- Two of these per cart (120 a year) hang a traction battery under the frame.
- Datum: y from the battery's centre line, z from the floor.
- Frame: two channels with flat webs facing each other at y = ±340, from z = 528 to 688. The part is welded to them.
- Battery tray: flat underside at z = 110, 605 mm wide, held by M10 bolts from above at y = ±220. There is no access from below.
- Ribs of a hatch hang down to z = 598 over the part.
- A cable tube of 60 mm diameter runs along each side, centred at y = ±370, z = 430, and is to be fixed to the part.
- Load: half of 535 kg, 2.6 kN.
- Nothing lower than z = 90. Acid drips are possible.

A U-shaped strap reaches from one channel down under the tray and up to the other. Folded from one strip of S235, it has no weld in the loaded corners.

I check the floor of the U as a plain beam with the weight spread evenly, which is harsher than the truth: 2,600 × 670/8 on an 80 x 10 mm section gives 163 MPa. At 8 mm it would be 255, over the yield, so 10 mm it is.

The legs end at z = 590, which gives 62 mm of overlap for the welds and stays 8 mm under the hatch ribs. Their outer faces at y = ±340 also touch the cable tubes. The bolt holes are tapped M10 in the strap itself, as nobody can hold a nut below.

CAD program (CadQuery, mm):

```python
"""Cradle. Its x is the brief's y, and its z = 0 is the strap's underside, 100 mm above the floor."""

import cadquery as cq

LONG_Y = 340
CRADLE_H = 490
CRADLE_W = 80
CRADLE_T = 10
CRADLE_R = 12
TRAY_BOLT_Y = 220

inside = (
    cq.Workplane("XY", origin=(0, 0, CRADLE_T))
    .box(2 * (LONG_Y - CRADLE_T), CRADLE_W, CRADLE_H - CRADLE_T, centered=(True, True, False))
    .faces("<Z")
    .edges("|Y")
    .fillet(CRADLE_R)
)

result = (
    cq.Workplane("XY")
    .box(2 * LONG_Y, CRADLE_W, CRADLE_H, centered=(True, True, False))
    .faces("<Z")
    .edges("|Y")
    .fillet(CRADLE_R + CRADLE_T)
    .cut(inside)
    .faces("<Z")
    .workplane(origin=(0, 0, 0))
    .pushPoints([(s * TRAY_BOLT_Y, 0) for s in (-1, 1)])
    .hole(10, CRADLE_T)
)
```
